**Job:** house the spring and guide the plunger that keep a robot's rubber track tight. Two per robot, 80 a year, in mud.

**Interfaces**, along the plunger's axis from the spring's rear seat, forward positive:
- Spring: 39 mm across, 58 mm long as fitted. It presses with 1,100 N, and 2,600 N at full recoil.
- Bronze adjuster on the plunger: 39.9 mm across from 58 to 98 mm, with a 33 mm waist from 66 to 84 mm. Its 53 mm flange starts at 98 mm and must be stopped after 8 mm of recoil.
- Plunger tail: 19.9 mm across, running out behind the seat. A 6 mm wide key in it, its top 12.5 mm from the axis, must keep the plunger from turning.
- With the track off, the plunger may come forward by 3 mm only.
- A 12 mm steel plate is welded along the side that faces the hull, from -4 to 80 mm.

The barrel has to be a spring seat, two guides and two stops at once, so it is turned from one bar of S235, which also welds well to the plate.

The 40 mm bore guides the adjuster and ends 90 mm ahead of the seat. The flange at 98 mm therefore lands on the mouth after 8 mm. Behind the seat a 14 mm floor has a 20 mm hole for the plunger's tail. A keyway 6.05 mm wide is broached through the floor only, and its depth leaves 0.3 mm over the key.

The wall is 7 mm, from an outside of 54 mm. That gives a full diameter of thread for an M6 keeper screw, 72 mm ahead of the seat. Its tip stands in the adjuster's waist and catches its edge after 3 mm. Even the spring's full 1,100 N would shear the screw at only about 55 MPa. Keyway and keeper face away from the hull, clear of the weld.

The model, in build123d:

```python
"""Tensioner barrel. z runs forward from its rear face, 14 mm behind the spring's seat; x points away from the hull."""

from math import asin, atan2, cos, degrees, dist, radians, sin
from build123d import *

def polar(length, angle, start=(0, 0)):
    return (start[0] + length * cos(radians(angle)), start[1] + length * sin(radians(angle)))


def heading(a, b):
    return degrees(atan2(b[1] - a[1], b[0] - a[0]))


X = Vector(1, 0, 0)
Z = Vector(0, 0, 1)
LEAD_IN = 0.5
BARREL_D = 54
BARREL_MOUTH = 114
BARREL_END = 218
BARREL_BORE, BARREL_FLOOR = 40, 204
PLUNGER_TAIL = 20
KEEPER = 132


def wrapped(*discs):
    """The outline of a band drawn anticlockwise round discs (x, y, radius); it leaves a disc of negative radius outside."""
    runs = tangents(discs)
    edges = []
    for (x, y, r), (_, arrive, before), (leave, ahead, after) in zip(discs, runs[-1:] + runs[:-1], runs):
        if r:
            turn = (after - before) % 360 if r > 0 else -((before - after) % 360)
            edges.append(Edge.make_three_point_arc(arrive, polar(r, before + turn / 2, (x, y)), leave))
        edges.append(Edge.make_line(leave, ahead))
    return Face(Wire(edges))


def tangents(discs):
    """From each disc to the next: start, end and the direction of the outward normal."""
    runs = []
    for a, b in zip(discs, [*discs[1:], discs[0]]):
        normal = heading(a, b) - 90 + degrees(asin((a[2] - b[2]) / dist(a[:2], b[:2])))
        runs.append((polar(a[2], normal, a), polar(b[2], normal, b), normal))
    return runs


def rounded(*points):
    """An anticlockwise polygon of (x, y) or (x, y, corner radius)."""
    discs = []
    for a, p, b in zip([points[-1], *points], points, [*points[1:], points[0]]):
        turn = (heading(p, b) - heading(a, p) + 180) % 360 - 180
        r = (p[2] if len(p) > 2 else 0) * (1 if turn > 0 else -1)
        discs.append((*polar(r / cos(radians(turn / 2)), heading(a, p) + 90 + turn / 2, p), r))
    return wrapped(*discs)


def panel(x0, x1, y0, y1, r=0):
    return rounded((x0, y0, r), (x1, y0, r), (x1, y1, r), (x0, y1, r))


def half_section(*points, lead_in=LEAD_IN):
    """A turned piece's section from (diameter, z), anticlockwise; square outside corners get a lead-in."""
    ring, outline = [(d / 2, z) for d, z in points], []
    for a, p, b in zip([ring[-1], *ring], ring, [*ring[1:], ring[0]]):
        square = abs((heading(p, b) - heading(a, p)) % 360 - 90) < 0.1
        if lead_in and square and p[0] and min(dist(a, p), dist(p, b)) > 2.5 * lead_in:
            outline += [polar(lead_in, heading(p, a), p), polar(lead_in, heading(p, b), p)]
        else:
            outline.append(p)
    return Face(Wire.make_polygon([(r, 0, z) for r, z in outline]))


def steps(start, *lands):
    """Points of a stepped diameter from z = start: each land is (diameter, z at its end)."""
    starts = [start, *(z for _, z in lands)]
    return [p for z0, (d, z1) in zip(starts, lands) for p in ((d, z0), (d, z1))]


def turned(start, outside, bore=None, lead_in=LEAD_IN):
    """Revolves the lands of the outside and of the bore about z."""
    inside = steps(start, *(bore or [(0, outside[-1][1])]))
    revolve(half_section(*steps(start, *outside), *reversed(inside), lead_in=lead_in), Axis.Z)


def face_at(origin, normal, x_dir=None):
    normal = Vector(normal)
    return Plane(origin=origin, z_dir=normal, x_dir=x_dir or (X if abs(normal.X) < 1e-6 else Z.cross(normal)))


def level(z):
    return Plane.XY.offset(z)


def radial(radius, angle, z):
    return face_at((*polar(radius, angle), z), (*polar(1, angle), 0))


def bosses(face, d, height, points=((0, 0),), mode=Mode.ADD):
    with Locations(*[face.location * Pos(*p) for p in points]):
        Cylinder(d / 2, abs(height), align=(Align.CENTER, Align.CENTER, Align.MIN if height > 0 else Align.MAX), mode=mode)


def holes(face, d, depth, points=((0, 0),)):
    bosses(face, d, -depth, points, Mode.SUBTRACT)


def raise_by(outline, height, face=Plane.XY, mode=Mode.ADD):
    extrude(face * outline, amount=height, dir=face.z_dir, mode=mode)


def sink(outline, depth, face):
    raise_by(outline, -depth, face, Mode.SUBTRACT)


def keyway(width, reach, z0, z1):
    sink(panel(0, reach, -width / 2, width / 2), z1 - z0, level(z1))


BARREL_L, FLOOR_L = BARREL_END - BARREL_MOUTH, BARREL_END - BARREL_FLOOR


def make_barrel_blank():
    with BuildPart() as blank:
        turned(0, [(BARREL_D, BARREL_L)], [(0, FLOOR_L), (BARREL_BORE, BARREL_L)], lead_in=1)
        holes(level(FLOOR_L), PLUNGER_TAIL, FLOOR_L)
    return blank.part


with BuildPart() as barrel:
    add(make_barrel_blank())
    keyway(6.05, 12.8, 0, FLOOR_L)
    holes(radial(BARREL_D / 2, 0, BARREL_END - KEEPER), 6, 14)

result = barrel.part
```
